- Carries the push of an exercise bike's resistance lever down to a rocker beside the fan.
- Datum: the centre of the upper ball joint. Directions follow the fork, which leans back 18 degrees.
- Lower ball joint: 394 mm below, 34 mm behind and 71 mm further out to the right, with the lever at its lightest setting.
- Both joints are rod ends with female M10 threads, from 21 to 43 mm from the ball, each locked by a 5 mm nut. The upper one's bolt runs across the bike, the lower one's fore and aft.
- Fan guard: its side is 17 mm inboard of the datum.
- Hub cover: its roof is about 230 mm below; the rod passes through a slot there, above the lower joint.
- Load: 190 N, push or pull.
- 3,000 a year, partly in view.

A straight rod would reach, but it would hold the upper joint 10 degrees off square to its bolt (71 in 394) before the lever has moved. I want the balls' tilt free for the travel, so both ends run parallel to the fork and the rod steps across between them.

With its bends the step lies from about 112 to 226 mm below the upper ball. Above it the rod runs down beside the guard, and it is finished a few millimetres before the hub cover's roof, so the rod enters the slot straight.

The step costs bending. The rod stands up to 34 mm off the line between the balls: 190 × 34 / 98 = 66 MPa in a 10 mm bar, which mild steel carries well.

The bar is threaded M10 for 30 mm at each end while it is still straight, then bent to a 30 mm radius and zinc plated. The threads also set the length at assembly.

The model, in CadQuery:

```python
"""Pitch rod."""

from math import atan2, cos, hypot, pi, radians, sin, tan
import cadquery as cq

OVAL = (100, 40)
PLATE_T = 6
FORK_N = 622
FAN_UP = 186
ROCKER_UP = -45
ROCKER_OUT = 70.5
ROCKER_ARM = 90
ROCKER_START = -14
LEVER_N = 692
LEVER_UP = 578
LEVER_ARM = 66
LEVER_START = 10
ARM_T = 4
ARM_Z = 56
ARM_FOLD = ([18, 20, 22], [(45, 4), (-45, 4)])

NOSE = OVAL[0] / 2
JOGGLE = ARM_FOLD[0][1] * sin(pi / 4) + (2 * ARM_FOLD[1][0][1] + ARM_T) * (1 - cos(pi / 4))
TOP_BALL = cq.Vector(
    LEVER_N + LEVER_ARM * cos(radians(LEVER_START - 90)),
    -(ARM_Z + JOGGLE + ARM_T + 9),
    LEVER_UP + LEVER_ARM * sin(radians(LEVER_START - 90)),
)
LOW_BALL = cq.Vector(
    FORK_N + NOSE + PLATE_T + 0.1 - 9,
    -(ROCKER_OUT + ROCKER_ARM * cos(radians(ROCKER_START))),
    FAN_UP + ROCKER_UP + ROCKER_ARM * sin(radians(ROCKER_START)),
)
Z = cq.Vector(0, 0, 1)


def rod_path():
    low = LOW_BALL - TOP_BALL
    across = cq.Vector(low.x, low.y, 0)
    reach = hypot(low.x, low.y)
    lean = atan2(reach, 215 - 123)
    trim = 30 * tan(lean / 2)  # from a corner to the end of its bend
    dx, dz = trim * sin(lean), trim * cos(lean)
    return (
        cq.Workplane(cq.Plane(origin=(0, 0, 0), xDir=across, normal=across.cross(Z)))
        .moveTo(0, -24)
        .lineTo(0, -123 + trim)
        .tangentArcPoint((dx, -123 - dz), relative=False)
        .lineTo(reach - dx, -215 + dz)
        .tangentArcPoint((reach, -215 - trim), relative=False)
        .lineTo(reach, low.z + 24)
    )


result = cq.Workplane("XY", origin=(0, 0, -24)).circle(10 / 2).sweep(rod_path())
```
